Nine pivots in a prosthetic hand, five knuckles and four middle joints, turn on the same axle, which makes 2,700 a year. Distances are from its middle. Two bronze bushes of 3 mm bore and 1.6 length are centred at ±4.45. At a knuckle, the digit's metal body has a 3 mm bore in two walls, from 2.1 to 3.55 on each side. Between them sits the drive's bronze wheel, 4 mm wide with a 3 mm bore, which a pin in the knuckle's base keeps from turning. The digit's side plates have inner seats at ±6.25 and are 1.75 mm thick there, with a 2.2 mm hole countersunk for M2. The axle has to join the plates and keep them from pinching the joint. At a knuckle the body pushes on the axle with about 300 N in a full grip, and with 710 N in a fall before an overload piece gives way. On a digit bent square the wheel pushes the other way with 2.28 times as much, since the worm drives it 5.5 mm in front of the axle and its pin holds it 4.3 mm behind; at a middle joint a fall can reach about 1,100 N. The joint swings through some 100 degrees, open to dust and drips.

I let the axle be the spacer too. It is 12.5 mm long, so the side plates tighten on its end faces and the joint stays free. An M2 thread, 4 mm deep in each end, takes a countersunk screw through the plate.

The threads reach in under the bushes, so the section there is a tube of 2.96 over 2 mm. In a fall on a bent knuckle the wheel presses on the middle with 710 x 2.28 = 1,620 N. Each wall of the body takes 355 N of that, 2.83 mm out, and each bush 455 N, 4.45 mm out. With the wheel's load spread over its 4 mm, the solid middle bends under 455 x 4.45 + 355 x 2.83 - 810 x 1 = 2,220 N mm, and 2,220 / 2.55 mm3 = 870 MPa. Where the threads end, 2.25 mm out, it is (455 x 2.2 + 355 x 0.58) / 2.0 mm3 = 600 MPa. At a middle joint, 550 N a side and 1.8 mm from bush to plate give about 500. Hardened stainless 420 yields at some 1,300 MPa, so it bears that, doesn't rust in the open joint, and runs well on bronze.

The outside is ground to 2.96 mm, for 0.04 of play in the bushes, and both ends have a 0.1 mm chamfer so they don't scrape the bushes on the way in. At this number a plain pin, the same from either end, suits bar turning, and nobody can fit it the wrong way round.

The model, in build123d:

```python
"""Finger axle."""

from build123d import *

RUN = 0.04
AXLE_D, AXLE_L, AXLE_TAP = 3, 12.5, 4
DOWN = (Align.CENTER, Align.CENTER, Align.MAX)

with BuildPart() as axle:
    Cylinder((AXLE_D - RUN) / 2, AXLE_L)
    chamfer(axle.edges().filter_by(GeomType.CIRCLE), 0.1)
    with Locations(Pos(0, 0, AXLE_L / 2), Rot(180, 0, 0) * Pos(0, 0, AXLE_L / 2)):
        Cylinder(2 / 2, AXLE_TAP, align=DOWN, mode=Mode.SUBTRACT)  # M2
        Cylinder(1.6 / 2, AXLE_TAP + 0.8, align=DOWN, mode=Mode.SUBTRACT)

result = axle.part
```
